The lifter in our welded steel desk ornament needs a head: a plain, faceless lump that looks like a machine part and adds weight, 80 to 110 g.

It sits on a steel neck 8 mm in diameter, parallel over its last 14 mm. The neck's end is the datum. The bench and the thick part of the body end 23 mm before it, and a torch must reach the joint from that side. Beyond the neck's end, the head passes between two rack uprights, which leave 64 mm clear.

The joint should be mostly out of sight. The head hangs free, in a dry room, and will be touched. 60 a year.

To reach 80 to 110 g in a small lump, the head is solid S235, turned from bar to 26 mm diameter and 31 mm length. It comes out at about 94 g. The crown is a half sphere of 13 mm radius, and the chin draws in to 22 mm. It clears each upright by 19 mm.

Most of the joint hides in a recess in the chin, 20 mm wide and 4 mm deep. Round an 8 mm neck this leaves 6 mm for the weld bead and the wire. The rim at the chin is 1 mm thick.

Behind the recess, a drilled 8.2 mm socket runs on for 7 mm and holds the neck in line while it is welded. Its floor, 11 mm from the chin, sets how far the neck goes in. That leaves 12 mm between bench and chin for the torch.

A fine ring, 0.5 mm wide and 0.3 mm deep, runs round the barrel 17 mm from the chin. The piece is tumbled before welding.

The part in CadQuery (millimetres):

```python
"""Head. The chin is at z = 0 and the crown is up; the neck's end, the brief's datum, comes to z = 11."""

from math import radians, sqrt, tan
import cadquery as cq

HEAD_D, HEAD_L, CHIN_D, CHIN_L, RECESS_D = 26, 31, 22, 9, 20
RECESS_L, SOCKET_D, SOCKET_L = 4, 8.2, 11  # the neck's socket, and both depths from the chin
LINE_W, LINE_DEPTH = 0.5, 0.3  # the fine ring round the barrel
BROW_AT = 17


def drilled(d, depth):
    """Half the section of a hole drilled from z = 0, with its 118 degree point."""
    return [(0, 0), (d / 2, 0), (d / 2, depth), (0, depth + d / 2 / tan(radians(59)))]


r = HEAD_D / 2
head = (
    cq.Workplane("XZ")
    .moveTo(0, HEAD_L)
    .threePointArc((r * sqrt(0.5), HEAD_L - r + r * sqrt(0.5)), (r, HEAD_L - r))
    .lineTo(r, CHIN_L)
    .tangentArcPoint((CHIN_D / 2, 0), relative=False)
    .lineTo(0, 0)
    .close()
    .revolve(360, (0, 0, 0), (0, 1, 0))
)
line = (
    cq.Workplane("XY", origin=(0, 0, BROW_AT - LINE_W / 2))
    .circle(r + LINE_DEPTH)
    .circle(r - LINE_DEPTH)
    .extrude(LINE_W)
)
recess = cq.Workplane("XY").circle(RECESS_D / 2).extrude(RECESS_L)
socket = (
    cq.Workplane("XZ")
    .polyline(drilled(SOCKET_D, SOCKET_L))
    .close()
    .revolve(360, (0, 0, 0), (0, 1, 0))
)

result = head.cut(line).cut(recess).cut(socket)
```
